A small quadcopter's four arms are gripped between two decks, one above and one below. Design a deck that serves in both places; 6,000 a year. The datum is its centre, x toward the nose; positions repeat in all four quadrants unless a sign is given.

- Arm roots: four M3 bolts, 10 mm apart along the arm and 12 across, centred on (48.6, 20.8). The arm points outward, 19.5° from y toward the nose or tail. Each root brings 3 N x 83 mm.
- Posts, M3: (80, 15.5) and (29.5, 17).
- Flight controller spacers: M3 on a 30.5 mm square.
- Camera plate: two tabs, 9.7 x 1.5 mm, at x = +75, y = ±9.5.
- Leads pass near the centreline: twelve of 1.2 mm at x = +33, two of 0.9 mm at x = +28, two of 3.4 mm at x = -32.5.
- Ties hold packs about 20 mm wide at x = ±67.5, and a receiver 21 mm wide on the upper deck at x = -62.
- Stay within 200 mm of length and 36 mm either side, clear of the propellers' wash.
- Outdoor use, dry.

One plate has to work above and below the arms, so I make it symmetrical about both axes. It can't be fitted the wrong way round; the price is some idle holes. It is routed from 1.5 mm phenolic laminate, which is light, cheap and needs no die.

The arm's 249 N mm acts over bolts 10 mm apart, which is 25 N on each pair, or about 12 N a bolt. The outline therefore widens to 66 mm at the arm roots and narrows to 49 mm between them. It is 182 mm long, enough to carry the end posts.

Windows of 18 x 9.5 mm at x = ±28 pass the leads. Slots 2.4 mm wide at y = ±10.4 take the ties just outside a 20 mm pack. The camera tabs get slots 1.6 mm wide, opened to 3.4 mm at the ends, because a round cutter can't leave the square corner that a tab needs. The 18 x 28 mm window in the middle saves mass.

CAD program (build123d, mm):

```python
"""Deck plate."""

from math import atan2, cos, degrees, radians, sin
from build123d import *

DIAGONAL, DIAGONAL_ANGLE = 250, 52.4
MOTOR_X, MOTOR_Y = DIAGONAL / 2 * cos(radians(DIAGONAL_ANGLE)), DIAGONAL / 2 * sin(radians(DIAGONAL_ANGLE))
SWEEP = 19.5  # of the arms, from the cross direction
PLATE_T = 1.5
LEG_DROP = 25
ARM_Z = LEG_DROP
M3_HOLE, CORNER_R, WINDOW_R = 3.2, 3, 1.5
QUADRANTS = [(1, 1), (-1, -1), (1, -1), (-1, 1)]
ROOT_X, ROOT_PITCH = -83, (10, 12)
DECK_OUTLINE = [(91, 0), (87, 22.6), (68, 24.3), (43.5, 33.5), (28, 24.7)]
POSTS = [(80, 15.5), (29.5, 17)]
FC_PITCH = 30.5  # standard flight controller pattern
DECK_WINDOW, DECK_SIDE_SLOT = (18, 28), (19, 16)
WIRE_WINDOW_X, WIRE_WINDOW = 28, (18, 9.5)
END_WINDOW_X, END_WINDOW = 62.5, (15, 9)
SLOT_Y, SLOT_W, SLOT_L, END_SLOT_L = 10.4, 2.4, 20, 16
CAMERA_X = 75
TAB_Y = 9.5
TAB_SLOT = (1.6, 9.8)
TAB_BONE = 3.4


def mirrored(quarter):
    """A whole outline from its quarter, which starts on +x."""
    half = quarter + [(-x, y) for x, y in reversed(quarter)]
    return half + [(x, -y) for x, y in reversed(half) if y]


def four(x, y):
    return [(i * x, j * y) for i, j in QUADRANTS]


def arm_place(i, j):
    heading = degrees(atan2(j * cos(radians(SWEEP)), i * sin(radians(SWEEP))))
    return Location((i * MOTOR_X, j * MOTOR_Y, ARM_Z), (0, 0, heading))


def on(place, *point):
    return tuple((place * Pos(*point)).position)


ROOT_HOLES = [(ROOT_X + x, y) for x, y in four(ROOT_PITCH[0] / 2, ROOT_PITCH[1] / 2)]
ARM_BOLTS = [on(arm_place(i, j), x, y)[:2] for i, j in QUADRANTS for x, y in ROOT_HOLES]
POST_PLACES = [p for x, y in POSTS for p in four(x, y)]
FC_HOLES = four(FC_PITCH / 2, FC_PITCH / 2)


def tab_slots():
    """The four slots for the camera plate's tabs, with a relief across each end."""
    with BuildSketch() as slots:
        with Locations(*four(CAMERA_X, TAB_Y)):
            Rectangle(TAB_SLOT[0], TAB_SLOT[1] - TAB_SLOT[0])
            with GridLocations(0, TAB_SLOT[1] - TAB_SLOT[0], 1, 2):
                SlotOverall(TAB_BONE, TAB_SLOT[0])
    return slots.sketch


with BuildPart() as plate:
    with BuildSketch() as sketch:
        Polygon(*mirrored(DECK_OUTLINE), align=None)
        fillet(sketch.vertices(), CORNER_R)
        RectangleRounded(*DECK_WINDOW, WINDOW_R, mode=Mode.SUBTRACT)
        with GridLocations(0, 2 * DECK_SIDE_SLOT[0], 1, 2):
            SlotOverall(DECK_SIDE_SLOT[1], SLOT_W, mode=Mode.SUBTRACT)
        for x, window, slot in ((WIRE_WINDOW_X, WIRE_WINDOW, SLOT_L), (END_WINDOW_X, END_WINDOW, END_SLOT_L)):
            with GridLocations(2 * x, 0, 2, 1):
                RectangleRounded(*window, WINDOW_R, mode=Mode.SUBTRACT)
            with Locations(*four(x, SLOT_Y)):
                SlotOverall(slot, SLOT_W, mode=Mode.SUBTRACT)
        add(tab_slots(), mode=Mode.SUBTRACT)
    extrude(amount=PLATE_T)
    with Locations(*ARM_BOLTS, *POST_PLACES, *FC_HOLES, (CAMERA_X, 0), (-CAMERA_X, 0)):
        Hole(M3_HOLE / 2)

result = plate.part
```
